This bracket carries a machining centre's tool changer from the column's left side forward to the spindle.

Datum, in mm: x left from the outer face of the column's shim, y back from its rail seats, z up from the carousel axis.
- Column: six M16 at y 80, 260, 440 and z -40, 130; 16 mm dowels at y 170, z -40 and y 350, z 130.
- Alignment 3 either way along y, by M12 pushing and pulling screws through a column lug (front face y 615), at x 16.5, z 28 and 62.
- Changer plate at x 44: four M16 on a 160 circle round y -1140, z 0, at 45 degrees to y and z; two M16 at y -710, z -40 and 130.
- Load: 740 kg with bracket, plus 300 kg of tools about 400 left of the plate.
- Room: carousel beyond x 44 forward of y -540, its motor forward of y -1265; sliding head at x -26 (-141 forward of y -100); arm drive below z -141.
- Cable ties: five M6 mounts, three at x 16, z 210 and y 360, -320, -720; two at x -76, y -480 and z 177.5, -87.5.
- 40 a year.

From the nearest column screws to the carousel's axis is 1,220 mm. With all 1,040 kg taken there, the root carries 10.2 kN x 1.22 m = 12.4 kN m. The tools, standing off to the left, add 2.9 kN x 0.4 m = 1.2 kN m of twist.

A closed box resists that twist far better than open ribs. Its top and bottom walls are 25 mm thick, its long right-hand wall 20 mm. Beside the carousel the box lies to the right of the mounting flange; behind the carousel it crosses to the left, because head and column take the right.

GJL-300 cast round a foam pattern gives this hollow shape at 40 a year without a permanent pattern. A 70 mm hole empties the sand and later takes a sling. Two 56 mm holes let a key reach the plate screws inside the box.

The column screws and dowels sit in slots with 3 mm of travel each way. The dowel slots are close in height, so the bracket slides without dropping.

Each column screw has a hardened washer under its head, 30 mm across and 3 mm thick. Straight on its slot, an M16 head would have only about 76 mm² of iron to bear on. At 80 kN of preload that is 1,050 MPa, and GJL-300 crushes at about 960 MPa. The washer bears on about 360 mm², at some 220 MPa. Its seat is 32 mm wide and 38 mm long, so that it can move with the screw along the slot. With the washer, an M16 x 60 screw still reaches 26 mm into the column.

CAD program (build123d, mm):

```python
"""Changer bracket.

x runs to the right from the column's side face, which lies 6 to the right of the shim's outer face:
the brief's x 44 is -50 here. y and z are the brief's.
"""

import math
from build123d import *

UP, DOWN, RIGHT, LEFT, BACK, FRONT = (0, 0, 1), (0, 0, -1), (1, 0, 0), (-1, 0, 0), (0, 1, 0), (0, -1, 0)
CUT = Mode.SUBTRACT
HOME = Location()
SKETCH_PLANES = {"X": (Plane.YZ, RIGHT), "Y": (Plane.XZ, BACK), "Z": (Plane.XY, UP)}
TIGHT = 0.02  # play of the dowels in the height of their slots
SETTING = 3  # each way, in the slots of what a fitter aligns
CLEARANCE = {3: 3.4, 4: 4.5, 5: 5.5, 6: 6.6, 8: 9, 10: 11, 12: 13.5, 16: 17.5, 24: 26}
G1_8, G1_4, G3_8, G1_2 = 9.73, 13.16, 16.66, 20.96  # pipe threads, ISO 228
PITCH = {3: 0.5, 4: 0.7, 5: 0.8, 6: 1, 8: 1.25, 10: 1.5, 12: 1.75, 16: 2, 24: 3, G1_8: 0.907, G1_4: 1.337, G3_8: 1.337, G1_2: 1.814}
CAP_HEAD = {4: (7, 4, 3), 5: (8.5, 5, 4), 6: (10, 6, 5), 8: (13, 8, 6), 10: (16, 10, 8), 12: (18, 12, 10), 16: (24, 16, 14), 24: (36, 24, 19)}
SPINDLE_Y = 1300
Z_SEAT = 2440
CORE_R = 20
LOW_PAD = 4
SPOT_FACE = 4
COLUMN_HALF = 400
COLUMN_DEEP = 650
CHANGER_X = -680
CHANGER_Z = 2630
PLATE_ZS = (-230, -210)
CHANGER_SHIM_T = 2
WASHER_D = 30  # hardened, 3 thick, under the column screws' heads: it bridges their slots


def frame(origin, z=UP, x=RIGHT):
    return Plane(origin, x_dir=x, z_dir=z).location


def point(at, p=(0, 0, 0)):
    """A point of the frame at, in the frame that holds it."""
    return tuple(round(v, 10) for v in (at * Pos(*p)).position)


def direction(at, way):
    return tuple(round(a - b, 10) for a, b in zip(point(at, way), point(at)))


def flipped(p):
    return (-p[0], p[1], p[2])


def grid(xs, ys, zs):
    return [(x, y, z) for x in xs for y in ys for z in zs]


def pair(half, middle=0):
    return (middle - half, middle + half)


def polar(radius, angle, centre=(0, 0)):
    return (centre[0] + radius * math.cos(math.radians(angle)), centre[1] + radius * math.sin(math.radians(angle)))


def bolt_circle(across, count, z, start=0, centre=(0, 0)):
    return [(*polar(across / 2, start + 360 * k / count, centre), z) for k in range(count)]


def tan(angle):
    return math.tan(math.radians(angle))


def oblong(u0, u1, v0, v1, r=0):
    return [(u0, v0, r), (u1, v0, r), (u1, v1, r), (u0, v1, r)]


def slot(d, u, v, du=0, dv=0):
    """The outline of a hole drawn out by du or dv each way."""
    return oblong(*pair(d / 2 + du, u), *pair(d / 2 + dv, v), d / 2)


def outline(points):
    """A sketch through corners (u, v) or (u, v, radius)."""
    corners = []
    for before, here, after in zip(points[-1:] + points[:-1], points, points[1:] + points[:1]):
        p, r = Vector(here[:2]), here[2] if len(here) > 2 else 0
        a, b = (Vector(before[:2]) - p).normalized(), (Vector(after[:2]) - p).normalized()
        half = math.radians(a.get_angle(b)) / 2
        corners.append([p + a * (r / math.tan(half)), p + (a + b).normalized() * (r / math.sin(half) - r), p + b * (r / math.tan(half))] if r else [p])
    edges = []
    for corner, following in zip(corners, corners[1:] + corners[:1]):
        if len(corner) == 3:
            edges.append(Edge.make_three_point_arc(*corner))
        if (corner[-1] - following[0]).length > 1e-6:
            edges.append(Edge.make_line(corner[-1], following[0]))
    return Face(Wire(edges))


def extrusion(axis, points, start, end):
    plane, way = SKETCH_PLANES[axis]
    return Solid.extrude(Pos(Vector(way) * start) * plane.location * outline(points), Vector(way) * (end - start))


def prism(axis, points, *spans, mode=Mode.ADD):
    """Extrudes an outline along X (y, z), Y (x, z) or Z (x, y) over each span (from, to)."""
    add([extrusion(axis, points, *span) for span in spans], mode=mode)


def blocks(*extents, r=0, axis="Z", mode=Mode.ADD):
    """Boxes (x0, x1, y0, y1, z0, z1), their edges along the axis rounded by r."""
    k = 2 * "XYZ".index(axis)
    add([extrusion(axis, oblong(*e[:k], *e[k + 2:], r), *e[k:k + 2]) for e in extents], mode=mode)


def rods(d, length, way, *starts, mode=Mode.ADD):
    """Round bosses, or with mode=CUT holes, from each start along the way."""
    add([Solid.make_cylinder(d / 2, length, Plane(start, z_dir=way)) for start in starts], mode=mode)


def core_size(d, pitch):
    """The stock drill for a thread."""
    return round(d - pitch, 1) if d - pitch <= 13 else round(2 * (d - pitch)) / 2


def drill_point(d, depth, angle=140):
    return [(d / 2, depth), (0, depth + d / 2 * tan(90 - angle / 2))]


def tapped_end(d, depth, pitch):
    return [(d / 2, depth), (core_size(d, pitch) / 2, depth), *drill_point(core_size(d, pitch), depth + 2 * pitch)]


def drills(profile, way, spots):
    drill = Solid.revolve(Plane.XZ.location * outline(profile), 360, Axis.Z)
    return [Plane(p, z_dir=way).location * drill for p in spots]


def tapped(d, depth, way, *spots, pitch=None):
    add(drills([(0, 0), (d / 2, 0), *tapped_end(d, depth, pitch or PITCH[d])], way, spots), mode=CUT)


class Screws:
    """A set of like screws. spots lie under the heads, way is where they point, grip is what they clamp, sunk a counterbore's depth."""

    def __init__(self, head, d, length, grip, way, spots, sunk=0):
        self.head, self.d, self.length, self.grip, self.way, self.spots, self.sunk = head, d, length, grip, way, spots, sunk

    def _replace(self, way, spots):
        return Screws(self.head, self.d, self.length, self.grip, way, spots, self.sunk)

    def placed(self, at):
        return self._replace(way=direction(at, self.way), spots=[point(at, p) for p in self.spots])

    def left(self):
        return self._replace(way=flipped(self.way), spots=[flipped(p) for p in self.spots])

    def threads(self, at=HOME):
        """The tapped holes that a bought piece in the frame at has for them."""
        own = self.placed(at.inverse())
        return [thread(False, self.d, PITCH[self.d], *(tuple(Vector(p) + Vector(own.way) * s) for s in (self.grip, self.length + 0.6 * self.d))) for p in own.spots]


def thread(male, d, pitch, start, end):
    """start and end: points, or heights on the Z axis."""
    start, end = (list(p) if isinstance(p, tuple) else [0, 0, p] for p in (start, end))
    return {"male": male, "d": d, "pitch": pitch, "from": start, "to": end}


def screw_holes(at, *sets, clearance=CLEARANCE):
    """Drills the piece that stands in the frame at: clearance within the screws' grip, tapped two pitches past their tips beyond it."""
    tools = []
    for s in sets:
        s = s.placed(at.inverse())
        clear, seat = clearance[s.d] / 2, CAP_HEAD[s.d][0] / 2 + 1
        mouth = [(0, -s.sunk), (seat, -s.sunk), (seat, 0)] if s.sunk else [(0, 0)]
        tools += drills([*mouth, (clear, 0), (clear, s.grip), (s.d / 2, s.grip), *tapped_end(s.d, s.length + 2 * PITCH[s.d], PITCH[s.d])], s.way, s.spots)
    add(tools, mode=CUT)


class Dowels:
    """Dowel pins. spots lie in the joint, way points into the piece that they are pressed into, reach is the other piece's hole."""

    def __init__(self, d, length, reach, way, spots):
        self.d, self.length, self.reach, self.way, self.spots = d, length, reach, way, spots

    def _replace(self, way, spots):
        return Dowels(self.d, self.length, self.reach, way, spots)

    placed = Screws.placed


def mount_holes(at, mounts):
    for mount in mounts.values():
        tapped(6, 12, direction(at.inverse() * mount, DOWN), point(at.inverse() * mount))


CHANGER = frame((CHANGER_X, SPINDLE_Y, CHANGER_Z), LEFT, DOWN)
CHANGER_MOUNT = Pos(-COLUMN_HALF, Z_SEAT, CHANGER_Z)
MOUNT_SEAT, MOUNT_SPOTS, MOUNT_PINS = -35, [(y, z) for y in (80, 260, 440) for z in (-40, 130)], [(170, -40), (350, 130)]
MOUNT_DOWELS = Dowels(16, 60, 40, RIGHT, [(-LOW_PAD, *p) for p in MOUNT_PINS]).placed(CHANGER_MOUNT)
MOUNT_SLOTS, MOUNT_SEATS, MOUNT_PIN_SLOTS = ([slot(d, *p, du=SETTING) for p in spots] for d, spots in ((CLEARANCE[16], MOUNT_SPOTS), (WASHER_D + 2, MOUNT_SPOTS), (MOUNT_DOWELS.d + TIGHT, MOUNT_PINS)))
JACK_L, JACK_X, JACK_ZS, JACK_LUG = 60, -22.5, (28, 62), (35, 8, 82)
PULL_SCREW = Screws("Cap", 12, JACK_L + 20, JACK_L, FRONT, [(JACK_X, COLUMN_DEEP, JACK_ZS[1])]).placed(CHANGER_MOUNT)
AXLE_SCREWS = Screws("Cap", 16, 90, 70, UP, bolt_circle(160, 4, PLATE_ZS[0] - 50, 45), SPOT_FACE)
PLATE_SCREWS = Screws("Cap", 16, 70, 50, UP, grid((40, -130), [-430], [PLATE_ZS[0] - 50]), SPOT_FACE)
CHANGER_MOUNTS = {**{f"bracket {k}": CHANGER_MOUNT * frame((-22, y, 210), UP, BACK) for k, y in enumerate((360, -320, -720), 1)},
                  **{f"rib {k}": CHANGER_MOUNT * frame((70, -480, z), RIGHT, UP) for k, z in enumerate((177.5, -87.5), 1)}}


def changer_bracket_casting():
    tip, ribs = SPINDLE_Y - Z_SEAT - 110, ((-100, -75), (165, 190))
    with BuildPart() as bracket:
        blocks((-37, -2 * LOW_PAD, tip, 500, -120, 210), (-37, -LOW_PAD - CHANGER_SHIM_T, 30, 500, -120, 210), (-50, 2, tip, tip + 620, -120, 210), r=CORE_R, axis="X")
        blocks((-37, -2 * LOW_PAD, 480, COLUMN_DEEP - JACK_L, *JACK_LUG[1:]), r=8, axis="X")  # ear for the screws that align it
        prism("Z", [(-30, -520), (-190, 0, 40), (-190, 120, 40), (-30, 480)], *ribs)
        prism("Z", [(-10, tip + 30), (70, tip + 300, 40), (70, -420, 40), (-10, -170)], *ribs)
        prism("Z", [(-10, -1040), (43, -1040), (70, tip + 300, 40), (70, -420, 40), (-10, -170), (-10, 30), (-190, 30), (-190, 0, 40), (-30, -520)], (ribs[0][0], ribs[1][1]))  # closed, against twist
        prism("Z", [(2, -1020, 8), (28, -1020, 8), (50, tip + 305, CORE_R), (50, -425, CORE_R), (-30, -175, CORE_R), (-30, 10, CORE_R), (-171, 10, CORE_R), (-12, -510, CORE_R), (-12, -610, CORE_R), (2, -640, CORE_R)],
              (ribs[0][1], ribs[1][0]), mode=CUT)
        rods(70, 300, LEFT, (100, -260, 45), mode=CUT)  # for a sling, and to empty the sand
        rods(56, 60, RIGHT, *((20, y, z) for _, y, z in PLATE_SCREWS.placed(CHANGER_MOUNT.inverse() * CHANGER).spots), mode=CUT)  # for the key
    return bracket.part


with BuildPart() as bracket:
    add(changer_bracket_casting())
    for outlines, xs in ((MOUNT_SLOTS + MOUNT_PIN_SLOTS, (MOUNT_SEAT - SPOT_FACE, 0)), (MOUNT_SEATS, (MOUNT_SEAT - SPOT_FACE, MOUNT_SEAT))):
        for opening in outlines:
            prism("X", opening, xs, mode=CUT)
    screw_holes(CHANGER_MOUNT, PULL_SCREW, AXLE_SCREWS.placed(CHANGER), PLATE_SCREWS.placed(CHANGER))
    mount_holes(CHANGER_MOUNT, CHANGER_MOUNTS)

result = bracket.part
```
